This is the outer ring of a trailer wheel bearing. It is pressed into a hub seat of 59.131 mm nominal diameter (ring +0.025/0) and 13 mm deep, with its back face against a shoulder that has a 1.3 mm fillet. Nineteen tapered rollers, about 6.3 mm in mean diameter, run inside it on a cone of 15.3° half-angle, whose apex lies on the axis 88 mm behind the back face. They bear from 1.0 to 10.6 mm in front of that face, and their flanks are straight over the middle 6 mm. The rollers and inner ring must lift out forwards, toward the wide end, while this ring stays in the hub. The most loaded roller presses with 1.1 kN in service and 3.3 kN over bumps, and thrust goes into the shoulder. It runs in grease at up to 120 °C; we need 500,000 a year at low cost.

Because everything inside must lift out forwards, the ring has no ribs: just a cylinder outside and a plain cone inside. If only the straight 6 mm of a roller carried the 3.3 kN, the contact stress would be about 2.4 GPa, so the ring is 100Cr6 hardened to 61 HRC, with the raceway ground and honed.

The width is 11.811 mm (0.465 in). After its edges are rounded by 0.4 mm, the raceway runs from 0.5 to 11.5 mm, past the rollers at both ends. The wall falls from 5.5 mm at the back to 2.3 mm at the front, where about 1.2 mm of flat land is left between the radii. The back outer corner is R 1.5 to clear the hub's fillet; the front one is R 0.8.

Cut from solid bar, about three quarters of the metal would go as chips from the bore. A forged, pierced ring avoids that, and is then turned, hardened and ground.

The model, in CadQuery:

```python
"""Cup."""

from math import cos, radians, tan
import cadquery as cq

OUTSIDE = 59.131
CUP_WIDTH = 11.811
EDGE = 0.4
APEX = -88
CUP_ANGLE = 15.3
CUP_BACK_CORNER = 1.5  # clears a hub fillet of 1.3
CUP_FRONT_CORNER = 0.8


def at_height(angle, z, out=0):
    """(r, z) at the height z on the cone of that half-angle, or standing out from it."""
    a = radians(angle)
    return (z - APEX) * tan(a) + out / cos(a), z


def round_off(sketch, *corners):
    for point, radius in corners:
        sketch.reset().vertices(cq.selectors.NearestToPointSelector((*point, 0))).fillet(radius)
    return sketch.reset()


race_back, race_front = at_height(CUP_ANGLE, 0), at_height(CUP_ANGLE, CUP_WIDTH)
back, front = (OUTSIDE / 2, 0), (OUTSIDE / 2, CUP_WIDTH)
section = round_off(
    cq.Sketch().polygon([race_back, back, front, race_front, race_back]),
    (back, CUP_BACK_CORNER),
    (front, CUP_FRONT_CORNER),
    (race_back, EDGE),
    (race_front, EDGE),
)
cup = cq.Workplane("XZ").placeSketch(section).revolve(360, (0, 0, 0), (0, 1, 0))

result = cup
```
